A mower's cutting deck hangs on four equal links, two upper and two lower, which form a parallelogram and keep it level. One design must serve all four places. Datum: the rear pivot.

- Rear: turns on a fixed 6 mm pin, in a slot 10.6 mm wide at its narrowest.
- Front: holds a 6 mm cross rod, 91 mm ahead. The rod turns in the deck, so the link must grip it.
- Middle, upper pair only: grips a second 6 mm rod, 45.5 mm ahead, by which the deck is raised.
- Upper and lower pivots are 28 mm apart in height.
- Swing: 13° down to 18° up.
- Worst load: 30 N down at the front of an upper link, held up at its middle.
- Wet clippings, no greasing.
- 200,000 a year.

At 200,000 a year and 30 N this is a job for one small mould. PA6-GF30 is stiff, wears well on a steel pin without grease, and holds a press fit on a rod.

All three eyes are 13 mm across and 10 mm wide, which leaves 0.3 mm a side in the slot. The rear bore is 6.2 mm, so it turns freely. The middle and front bores are 5.94 mm and grip their rods. A lower link simply leaves its middle eye empty.

Between the eyes the bar is 11 mm high and 8.8 mm wide. Four pockets from below leave walls of about 2.2 mm, which mould without sinks. The weakest section starts 6.5 mm ahead of the middle rod, 39 mm from the load. Its section modulus is about 104 mm³, so 30 x 39 / 104 gives 11 MPa, far below what the material bears.

The mould parts at the middle of the eyes, and pins from the side form the bores.

The part in CadQuery (millimetres):

```python
"""Link."""

import cadquery as cq

DRAFT = 1
LINK_WIDTH = 10
LINK_LENGTH = 91
PIN_FIT = 5.94
PIN_PLAY = 6.2


def link_holes():
    return [(0, PIN_PLAY), (-LINK_LENGTH / 2, PIN_FIT), (-LINK_LENGTH, PIN_FIT)]


half = LINK_WIDTH / 2

eyes = (
    cq.Workplane("YZ")
    .pushPoints([(y, 0) for y, _ in link_holes()])
    .circle(13 / 2)
    .extrude(half, both=True)
)

bar = (
    cq.Workplane("XY")
    .center(0, -LINK_LENGTH / 2)
    .rect(2 * (half - 0.6), LINK_LENGTH)
    .extrude(5.5, both=True, taper=DRAFT)
)

pockets = (
    cq.Workplane("XY", origin=(0, 0, -6))
    .pushPoints([(0, y - 15.4 / 2) for start in (-6.5, -6.5 - LINK_LENGTH / 2) for y in (start, start - 17.1)])
    .rect(2 * 2.2, 15.4)
    .extrude(9, taper=DRAFT)
)

link = eyes.union(bar).cut(pockets)
for y, d in link_holes():
    link = link.cut(cq.Workplane("YZ").moveTo(y, 0).circle(d / 2).extrude(half, both=True))

result = link
```
